The joystick of a powered chair sits in a small housing ahead of the right armrest. This is the housing's upper half.

Datum: the stick's axis, at the joint with the lower half.
- The lower half's rim runs from 59 mm behind to 65 mm ahead, 56 mm wide, with 6 mm corners. Its two screw tubes, for 4.2 mm screws from below, are 29 mm behind and 26 mm ahead, both 3 mm left. Along each side, from 30 mm behind to 50 mm ahead, a lip stands 2.5 mm up inside the upper half's wall, with 0.25 mm of play, and locates it.
- The joystick's body is 40 x 40 mm. Its top is 28.5 mm up, with four M3 threads at ±16 mm. It stands on metal of its own.
- The 12 mm stick tilts 20 degrees to each side about a point 20 mm up. A rubber boot, 38 mm across, seals it.
- A stick-on gauge, 26 mm across, sits 46 mm ahead; its lead passes inside.
- Knocks, rain and a resting hand.
- 1,500 a year.

The stick's forces go into metal below, so this is a shell that has to survive knocks. Glass-filled PA6 is stiff and tough at a 2.5 mm wall, and injection moulding gives the bosses and holes in one shot.

The roof lies on the joystick's body, 28.5 mm up inside and 31 mm outside. Four 3.4 mm holes take its screws. At the top face the tilted stick reaches 11 × tan 20° + 6.4 = 10.4 mm from the axis, so the opening is 24 mm, still well inside the boot. A 6 mm hole under the gauge passes its lead.

Two 8.8 mm bosses come down to the joint over the lower half's tubes, with 3.6 mm cores for the 4.2 mm screws. They miss the joystick's body by 1.6 mm at the nearer one. Sides lean in toward the roof for release, the rear end most, and the top edge is rounded to 3.2 mm for the hand. The rear end's slope makes its wall 2.0 mm thick at the joint and 3.5 mm under the roof.

The model, in CadQuery:

```python
"""Pod cover."""

import math
import cadquery as cq

SIDES = (-1, 1)  # right, left
CLEAR = {3: 3.4, 4: 4.5, 5: 5.5, 6: 6.6, 8: 9}  # clearance holes of M3 to M8 screws
POD_X0, POD_X1, POD_HALF, POD_HIGH, POD_WALL = -59, 65, 28, 31, 2.5
POD_SCREWS_X = (-29, 26)
POD_SCREW_Y = 3
GAUGE_X = 46
GIMBAL_SCREW = 16


def tan(degrees):
    return math.tan(math.radians(degrees))


def oblong(x0, x1, half, radius, less, z):
    """A rounded rectangle at height z, drawn so far inside the given one."""
    return (
        cq.Sketch()
        .rect(x1 - x0 - 2 * less, 2 * (half - less))
        .vertices()
        .fillet(radius - less)
        .moved(cq.Location(cq.Vector((x0 + x1) / 2, 0, z)))
    )


def rod(at, way, d, length, taper):
    return cq.Solid.makeCone(d / 2, d / 2 - length * tan(taper), length, cq.Vector(*at), cq.Vector(*way))


def pod_half(less):
    """The pod's cover as a solid; with less, the room inside."""
    return (
        cq.Workplane("XY")
        .placeSketch(
            oblong(POD_X0, POD_X1, POD_HALF, 6, less, 0),
            oblong(-37, POD_X1 - 1, 27, 6, less, POD_HIGH - less),
        )
        .loft(ruled=True)
        .faces(">Z")
        .edges()
        .fillet(3.2 - less)
    )


GIMBAL_SCREWS = [(x * GIMBAL_SCREW, y * GIMBAL_SCREW) for x in SIDES for y in SIDES]

roof = POD_HIGH - POD_WALL
cover = pod_half(0)
for s in SIDES:  # a shallow groove down each side near the front, for looks
    cover = cover.cut(
        cq.Workplane(
            obj=cq.Solid.makeCylinder(
                0.8,
                POD_HIGH + 2,
                cq.Vector(POD_X1 - 8, s * (POD_HALF + 0.2), 0),
                cq.Vector(0, s * (27 - POD_HALF), POD_HIGH),
            )
        )
    )
cover = cover.cut(pod_half(POD_WALL))

for x in POD_SCREWS_X:
    cover = cover.union(cq.Workplane(obj=rod((x, POD_SCREW_Y, roof + 1), (0, 0, -1), 8.8, roof + 1, 0.6)))
for x in POD_SCREWS_X:
    cover = cover.cut(cq.Workplane(obj=rod((x, POD_SCREW_Y, 0), (0, 0, 1), 3.6, roof, 0.6)))

cover = cover.cut(
    cq.Workplane("XY", origin=(0, 0, roof))
    .circle(24 / 2)
    .moveTo(GAUGE_X, 0)
    .circle(6 / 2)
    .pushPoints(GIMBAL_SCREWS)
    .circle(CLEAR[3] / 2)
    .extrude(POD_WALL)
)

result = cover
```
